- Carries two bars on which a robot's teaching pendant hangs by its strap, under the left worktop rail of a school cart.
- Datum: the slot's centre line in the rail's underside. The cart's outer side is 20 mm to the left. Fixing is by M5 slot nuts.
- The bars are 10 mm wide and lie along the rail, 46 mm apart between centres, with their tops 70 mm below it. Each has two M4 threads, 20 mm apart.
- The bars' free ends point rearwards. The strap needs 60 mm of height above them.
- Nothing may stand out more than 5 mm past the cart's side.
- Load: 2 kg, or 100 N when a student leans on it, up to 43 mm behind the hook's upright.
- 150 a year.

I bend one strip of 4 mm S235 into a Z. The top flange runs rearwards under the rail, the upright drops 70 mm, and the lip runs forwards and holds the bars against its underside. The strap's space behind the upright stays open, 63 mm high under the flange's screw heads.

The load hangs below the flange's two screws, 20 and 44 mm behind the upright, so it hardly pries them off. The lip is loaded most where it narrows to 36 mm, 10 mm in front of the upright: 100 × 53 = 5300 N mm on a 36 x 4 mm section is 55 MPa, far below yield.

The lip widens to 58 mm to cover both bars. Centred on the slot it would stand 9 mm outside the cart, so I shift the hook 8 mm inwards and put the M5 holes off its middle. It then stands out 1 mm.

Laser cutting and two bends need no tooling of their own. The hook is tumbled to take off sharp edges, then painted.

The part in FreeCAD (millimetres):

```python
"""Pendant hook. z = 0 is the rail's underside, y = 0 the upright's middle with +y rearwards, and x = 0 lies 8 mm inwards of the slot's centre line."""

import FreeCAD as App
import Part
from FreeCAD import Vector

SIDES = (-1, 1)
CLEAR = {3: 3.4, 4: 4.5, 5: 5.5, 6: 6.6, 8: 9}
CART_W = 813
PROFILE = 40  # 40 x 40 T-slot profile, slot 8
POST_X = (CART_W - PROFILE) / 2
HOOK_AT, HOOK_DROP, HOOK_T, HOOK_NECK, HOOK_W = (8 - POST_X, -322), 70, 4, 36, 58
HOOK_TOP, HOOK_LIP, HOOK_SCREWS, PRONG_SCREWS = 56, 50, (20, 44), (-40, -20)
PRONG_X = 23


def holes(z, points, d, depth):
    """Flat-ended holes that go down from a face at height z."""
    return [Part.makeCylinder(d / 2, depth, Vector(x, y, z - depth)) for x, y in points]


def pad(corner, length, width, radius, height):
    """Rounded rectangle raised from its low corner."""
    box = Part.makeBox(length, width, height, corner)
    upright = [e for e in box.Edges if e.BoundBox.ZLength > height / 2]
    return box.makeFillet(radius, upright)


def bent_strip(middle, thickness, width):
    """Sheet along a middle line in YZ with square bends, bent with an inner radius of one thickness."""
    radius = 1.5 * thickness
    points = [Vector(-width / 2, y, z) for y, z in middle]
    ways = [(b - a).normalize() for a, b in zip(points, points[1:])]
    sides, starts, ends = [], [], []
    for offset in (-thickness / 2, thickness / 2):
        shifts = [Vector(1, 0, 0).cross(way) * offset for way in ways]
        side = []
        at = points[0] + shifts[0]
        starts.append(at)
        for i, corner in enumerate(points[1:-1]):
            first = corner - ways[i] * radius + shifts[i]
            last = corner + ways[i + 1] * radius + shifts[i + 1]
            centre = corner + (ways[i + 1] - ways[i]) * radius
            mid = centre + (corner - centre).normalize() * (first - centre).Length
            side.append(Part.LineSegment(at, first).toShape())
            side.append(Part.Arc(first, mid, last).toShape())
            at = last
        end = points[-1] + shifts[-1]
        side.append(Part.LineSegment(at, end).toShape())
        ends.append(end)
        sides.append(side)
    start_cap = Part.LineSegment(*starts).toShape()
    end_cap = Part.LineSegment(*ends).toShape()
    section = Part.Face(Part.Wire(sides[0] + [end_cap] + sides[1][::-1] + [start_cap]))
    return section.extrude(Vector(width, 0, 0))


HOOK_LINE = [(HOOK_TOP, -HOOK_T / 2), (0, -HOOK_T / 2), (0, HOOK_T / 2 - HOOK_DROP), (-HOOK_LIP, HOOK_T / 2 - HOOK_DROP)]
HOOK_PRONG_SCREWS = [(s * PRONG_X, y) for s in SIDES for y in PRONG_SCREWS]

lip = HOOK_T - HOOK_DROP
hook = bent_strip(HOOK_LINE, HOOK_T, HOOK_NECK)
hook = hook.fuse(pad(Vector(-HOOK_W / 2, -HOOK_LIP, -HOOK_DROP), HOOK_W, HOOK_LIP - 10, 3, HOOK_T)).removeSplitter()
hook = hook.cut(
    holes(0, [(-POST_X - HOOK_AT[0], y) for y in HOOK_SCREWS], CLEAR[5], HOOK_T)
    + holes(lip, HOOK_PRONG_SCREWS, CLEAR[4], HOOK_T)
)

result = hook.removeSplitter()
Part.show(result)
```
